For the control boxes on the welding gantry, please draw the side wall, one design for left and right. The box is 415 mm wide, 515 mm high and 400 mm deep. Front, top and bottom are one bent sheet of 2 mm with 2 mm inner bend radii; its ends are open, and your wall is welded in there, flush with the outside.

The back is a flat door, lying on the box. Its four screws are M5, 17 mm in from the sides and 190 mm above and below mid-height. It comes off often, and the nuts must stay in the box. A chassis 340 mm wide slides in from the back on the box's centre line and must pass.

Inside are electronics, outside flux dust. Powder coated after welding. Two boxes a line, six lines a year.

The wall needs a flat face and, at the back, something for the door to lie on and screw to. One bend gives both. It is laser-cut from 2 mm DC01, which folds and welds well, and a lip is turned inward along the rear edge.

The lip is 28 mm wide. The screws sit 17 mm from the outside, which leaves 11 mm of sheet beyond them. The chassis still passes with 9.5 mm on each side. Two 6.4 mm holes take M5 self-clinching nuts, since 2 mm of sheet is too thin for a thread that is used often.

The height is 511 mm, so the wall fits between top and bottom, and it starts 2 mm back, behind the front. Its two front corners are rounded to 2 mm, to sit in the bends of the other sheet without a gap for dust.

It is symmetrical about mid-height. Turned over, the left wall becomes the right one.

CAD program (FreeCAD, mm):

```python
"""Box side."""

import math

import FreeCAD as App
import Part
from FreeCAD import Vector

BOX_W, BOX_D, BOX_H, BOX_T, BOX_LIP = 415, 400, 515, 2, 28
DOOR_SCREWS = (BOX_W - 34, 380)
CLINCH_HOLE = 6.4  # M5 self-clinching nuts
X, Y, Z = Vector(1, 0, 0), Vector(0, 1, 0), Vector(0, 0, 1)


def bores(shape, d, depth, points, out):
    """Holes of a given depth into the face that looks toward out."""
    return shape.cut([Part.makeCylinder(d / 2, depth, p, -out) for p in points])


def folded(t, r, z):
    """The section of the bent sheet at height z, with inner radius r."""
    bend = Vector(-t - r, BOX_D - t - r, z)
    diagonal = Vector(math.sqrt(0.5), math.sqrt(0.5), 0)
    a = Vector(0, BOX_T, z)
    b = bend + X * (r + t)
    c = bend + Y * (r + t)
    d = Vector(-BOX_LIP, BOX_D, z)
    e = Vector(-BOX_LIP, BOX_D - t, z)
    f = bend + Y * r
    g = bend + X * r
    h = Vector(-t, BOX_T, z)
    edges = [
        Part.LineSegment(a, b).toShape(),
        Part.Arc(b, bend + diagonal * (r + t), c).toShape(),
        Part.LineSegment(c, d).toShape(),
        Part.LineSegment(d, e).toShape(),
        Part.LineSegment(e, f).toShape(),
        Part.Arc(f, bend + diagonal * r, g).toShape(),
        Part.LineSegment(g, h).toShape(),
        Part.LineSegment(h, a).toShape(),
    ]
    return Part.Face(Part.Wire(edges))


half = BOX_H / 2 - BOX_T
part = folded(BOX_T, BOX_T, -half).extrude(Z * (2 * half))

corners = [
    e
    for e in part.Edges
    if abs(e.CenterOfMass.y - BOX_T) < 1e-3 and abs(abs(e.CenterOfMass.z) - half) < 1e-3
]
part = part.makeFillet(BOX_T, corners)

screws = [Vector((DOOR_SCREWS[0] - BOX_W) / 2, BOX_D, s * DOOR_SCREWS[1] / 2) for s in (-1, 1)]
part = bores(part, CLINCH_HOLE, BOX_T, screws, Y)

result = part
Part.show(result)
```
